Design the cross beam of a steered front axle for a hand cart.

Take the beam's middle as datum. Two upright steel sleeves, 22 mm outside diameter, are welded through it 120 mm to each side; the stub axles turn in them. A 16 mm upright post is welded through the middle, and the drawbar pulls on it. A 2 mm brace lies flat against the underside there and is welded on; the post passes through a 22 mm hole in it, which the weld fills. The supporting legs are plates whose inner faces stand 138 mm to each side, and they are welded over the beam's ends. An 8 mm drain hole in each opens on the middle of the beam's end.

Each wheel pushes up with 262 N, 198 mm from the middle. A hard tug on the handle twists the beam through the post with 34 Nm, half going to each end. The cart lives outdoors.

The works can saw and drill steel but has no lathe time. 50,000 a year.

Twist decides the section. Each half of the beam carries 17 Nm. An open channel of 30 x 20 mm in 1.5 mm steel would see about 320 MPa of shear, more than S355 stands. The closed tube of the same size sees 17,000/(2 x 28.5 x 18.5 x 1.5) = 11 MPa.

So it is stock box tube, 30 x 20 x 1.5 mm in S355, laid flat and sawn to 276 mm to fit between the legs. The wheels' offset from the legs bends it with 262 N x 60 mm = 15.7 Nm. At a sleeve's hole, with no help counted from the sleeve, that is about 60 MPa.

Three holes are drilled through both walls in a jig: 22.2 mm for the sleeves and 16.2 mm for the post. Each upright can then be welded at top and bottom.

The beam as drawn does not drain dry. The holes in the legs reach 4 mm below its middle, but its inner floor lies 8.5 mm below, so 4.5 mm of water stays in and rusts it from inside. A 6 mm hole must be added through the lower wall only, 90 mm to each side of the middle, clear of the welds. It takes far less from the section than a sleeve's hole does.

The part in CadQuery (millimetres):

```python
"""Axle beam."""

import cadquery as cq

WELD_HOLE = 16.2
BOX_W, BOX_H, BOX_WALL, BOX_R, BOX_HOLE = 30, 20, 1.5, 3, 22.2  # the tube of drawbar and axle beam
KING_Y = 120
BEAM_Y = 138
BEAM_HOLES = [(-KING_Y, BOX_HOLE), (0, WELD_HOLE), (KING_Y, BOX_HOLE)]
start = -BEAM_Y
end = BEAM_Y
holes = BEAM_HOLES

bore = (
    cq.Workplane("YZ", origin=(start, 0, 0))
    .rect(BOX_W - 2 * BOX_WALL, BOX_H - 2 * BOX_WALL)
    .extrude(end - start)
    .edges("|X")
    .fillet(BOX_R - BOX_WALL)
)
box = (
    cq.Workplane("YZ", origin=(start, 0, 0))
    .rect(BOX_W, BOX_H)
    .extrude(end - start)
    .edges("|X")
    .fillet(BOX_R)
    .cut(bore)
)
for x, d in holes:
    box = box.cut(cq.Workplane("XY").center(x, 0).circle(d / 2).extrude(BOX_H, both=True))

result = box
```
